Please design the ring that keeps a robot's road wheel away from the nut at the frame. It sits on a fixed steel sleeve of 4.99 mm diameter.

Measured from the nut's face, the wheel's first ball bearing should start at 8.8 mm when the wheel is pushed fully inward. The nut is an M3, 5.5 mm across flats. The bearing's inner ring is 6.1 mm outside; around it lies a shield, sunk 0.2 mm, out to 8.6 mm, and then the turning outer ring, which must stay free.

The ring carries no clamping force, only the wheel's side push, up to 12 N in a turn. It has to work dry among floor dust. Yearly need: 2,400.

All this ring does is take a light side push, so it can be plastic. White acetal slides dry on steel if the inner ring creeps round, and it turns cleanly from rod.

The length is 8.8 mm, straight from the brief. The bore is 5.1 mm, free on the sleeve, with a small chamfer at the bearing's end as a lead-in. A wider bore would lose the nut, whose flats are only 5.5 mm apart.

Outside it is 7 mm. That covers the inner ring's face and ends well inside 8.6 mm, where the turning outer ring begins. The sunk shield leaves 0.2 mm of air under the overlap. The nut touches a narrow ring of some 4 mm², so 12 N makes about 3 MPa, which acetal bears easily.

CAD program (CadQuery, mm):

```python
"""Axle spacer."""

import cadquery as cq

NUT_H = 2.4
TRACK_Y = 91.5
BODY_HALF = 67
STANDOFF_L = 17
BEARING_W = 4
SHOULDER_T = 0.5
DISC_IN = STANDOFF_L / 2
BEARING_IN = DISC_IN + SHOULDER_T
BEARING_OUT = BEARING_IN + BEARING_W
END_FLOAT = 0.6  # of a wheel between the spacer and the sleeve's collar
SPACER_D, SPACER_BORE = 7, 5.1
SPACER_L = TRACK_Y - BEARING_OUT - END_FLOAT / 2 - BODY_HALF - NUT_H
SMALL_EDGE = 0.15

spacer = (
    cq.Workplane("XY")
    .circle(SPACER_D / 2)
    .extrude(SPACER_L)
    .faces(">Z")
    .workplane()
    .cskHole(SPACER_BORE, SPACER_BORE + 2 * SMALL_EDGE, 90)
)

result = spacer
```
